- Lets a user change a small optical filter by hand, without tools. Eight in each instrument make 3,200 a year.
- Filter: round, 10 mm across, 1 mm thick, glued in.
- Seat: a slide 3 mm thick and 20 mm wide, with 10 mm square holes of 2 mm corner radius, centred across it and 12.5 mm apart. Another slide moves 2 mm behind it.
- A magnet, 3 mm across and 3 mm long, lies flush in the slide 7.6 mm from each hole's centre, toward one long edge. An equal magnet in the holder should meet it; the pair pulls with an estimated 2.5 N, to be tested.
- Room: 19 mm in front of the slide's face, and 11.5 mm from the hole's centre toward that edge.
- No light may pass round the filter.
- The slide starts and stops quickly, and the filter must not turn or shift.

The magnets only pull the holder on; a square spigot locates it. At 9.85 mm it has 0.15 mm of play in the hole and can't turn. It is 2 mm long, so it ends 1 mm inside the slide and never touches the one behind.

The body is 12 x 20 mm. It overlaps the square hole by 1 mm on the narrow sides, which blocks stray light, and leaves 0.5 mm to the next holder.

The filter drops into a 10.2 mm recess, 2 mm deep, and rests on a ledge round an 8 mm bore. Its face lies 1 mm below the surface, away from fingers. The body's 4 mm thickness also holds the 3 mm magnet with a closed end.

The grip is a tab 7 mm high, directly over the magnet, so that the pull parts the magnets without tilting the spigot in its hole. It is 3 mm wide, which leaves 9.5 mm to the next tab.

It is milled from 6061 in two set-ups, tab side first, and anodised black.

The part in CadQuery (millimetres):

```python
"""Filter holder. Taken by its tab; the square spigot keys it in the slide, and a pair of magnets holds it there."""

import cadquery as cq

SMALL_MAGNET = 3
SMALL_SEAT = 3.1
BLADE_W = 20
FILTER_D = 10
HOLDER_W = 12
HOLDER_T = 4
HOLDER_TAB = 7
SPIGOT = 10
SPIGOT_L = 2
HOLDER_MAGNET_V = 7.6


spigot = (
    cq.Workplane("XY")
    .rect(SPIGOT - 0.15, SPIGOT - 0.15)
    .extrude(-SPIGOT_L)
    .edges("|Z")
    .fillet(2)
)

tab = cq.Workplane("XY", origin=(0, FILTER_D / 2 + 0.5, HOLDER_T)).box(
    3, BLADE_W / 2 - (FILTER_D / 2 + 0.5), HOLDER_TAB, centered=(True, False, False)
)

holder = (
    cq.Workplane("XY")
    .rect(HOLDER_W, BLADE_W)
    .extrude(HOLDER_T)
    .edges("|Z")
    .fillet(2)
    .union(spigot)
    .union(tab)
    .copyWorkplane(cq.Workplane("XY", origin=(0, 0, HOLDER_T)))
    .cboreHole(FILTER_D - 2, FILTER_D + 0.2, HOLDER_T / 2)
    .copyWorkplane(cq.Workplane("XY"))
    .pushPoints([(0, HOLDER_MAGNET_V)])
    .circle(SMALL_SEAT / 2)
    .cutBlind(SMALL_MAGNET)
)

result = holder
```
